- Closes the end of a robot track's welded bed and holds the end stop.
- Datum: bed centre line (y = 0) and floor (z = 0), in mm.
- Four tube ends are welded to it. They fill y = 295 to 495 on both sides, z = 50 to 170.
- A cable trough crosses above it, underside at z = 80, from 3 to 197 on one side of the centre line. The same part must serve both ends of the bed, so the trough may come on either side.
- The stop is held by M16 screws at y = 335, z = 80 and 140, and at y = 460, z = 110. They reach 22 mm in.
- On the other side, one M16 screw engages at (335, 80), and an M16 tie screw passes at (250, 72) to a nut behind.
- A buffer impact of 60 kN pulls the two inner stop screws with about 70 kN each.
- The outer face must finish square to the rails.
- Indoors; 80 a year.

The 70 kN screw pulls call for strong threads, so the flange is S355. With 22 mm engaged, an M16 thread sees about 70,000 / (π × 16 × 22 × 0.75) = 84 MPa in shear.

It is laser-cut from 25 mm plate, welded on, then faced to 23 mm. The spare 2 mm takes up weld distortion and brings the face square.

The outline is 990 mm wide and covers all four tube ends, with 5 mm below them for the weld. Between the beams it drops to a web from z = 45 to 80, under the trough. From 220 mm outward the web rises to z = 100, which leaves 28 mm above the tie screw's centre.

All holes are repeated on both sides, so one part fits either end. Two upright 9 mm holes, 200 mm from the centre, let the slender web be screwed to the mill's table while it is faced.

CAD program (CadQuery, mm):

```python
"""End flange. Drilled on both sides, so that it serves at either end.

Drawn lying flat: x is the bed's y, y is the height above the floor. The tubes are welded on at z = 0; the faced side is z = 23.
"""

import cadquery as cq

CLEAR = {4: 4.5, 6: 6.6, 8: 9, 10: 11, 12: 13.5, 16: 17.5}  # ISO 273 clearance holes
FOOT_T = 20
LEVEL_GAP = 10
BEAM_W = 100
BEAM_H = 120
BEAM_Y = 395
BEAM_Z = 2 * FOOT_T + LEVEL_GAP
BEAM_TOP, BEAM_IN, BEAM_OUT = BEAM_Z + BEAM_H, BEAM_Y - BEAM_W, BEAM_Y + BEAM_W
CROSS_H = 50
CROSS_Z = BEAM_Z - FOOT_T
CROSS_TOP = CROSS_Z + CROSS_H
FLANGE_T = 23
FLANGE_Z = 45
FLANGE_HOLD_Y = 200
END_STEP = (220, 100)  # the end flange rises beside the trough, round the tie screw
END_BOLT = (335, 80)
TIE_BOLT = (-250, 72)
STOP_BOLTS = [END_BOLT, (335, 140), (460, 110)]  # these hold the end stop
END_TAPS = [(s * y, z) for y, z in STOP_BOLTS for s in (1, -1)]


def flange_plate(below, above):
    """Closes the beams of both sides; its outline runs out along `below` and back along `above`."""
    return (
        cq.Workplane("XY")
        .polyline([*below, (BEAM_OUT, FLANGE_Z), (BEAM_OUT, BEAM_TOP), *above, (0, CROSS_TOP)])
        .close()
        .extrude(FLANGE_T)
        .mirror("YZ", union=True)
        .edges("|Z")
        .filter(lambda e: 1 < abs(e.Center().x) < BEAM_OUT - 1)
        .fillet(6)
        .copyWorkplane(cq.Workplane("ZX", origin=(0, CROSS_TOP, FLANGE_T / 2)))
        .pushPoints([(0, s * FLANGE_HOLD_Y) for s in (1, -1)])
        .hole(CLEAR[8])
    )


flange = (
    flange_plate([(0, FLANGE_Z)], [(BEAM_IN, BEAM_TOP), (BEAM_IN, END_STEP[1]), END_STEP, (END_STEP[0], CROSS_TOP)])
    .copyWorkplane(cq.Workplane("XY", origin=(0, 0, FLANGE_T)))
    .pushPoints(END_TAPS)
    .hole(16)
    .pushPoints([(s * TIE_BOLT[0], TIE_BOLT[1]) for s in (1, -1)])
    .hole(CLEAR[16])
)

result = flange
```
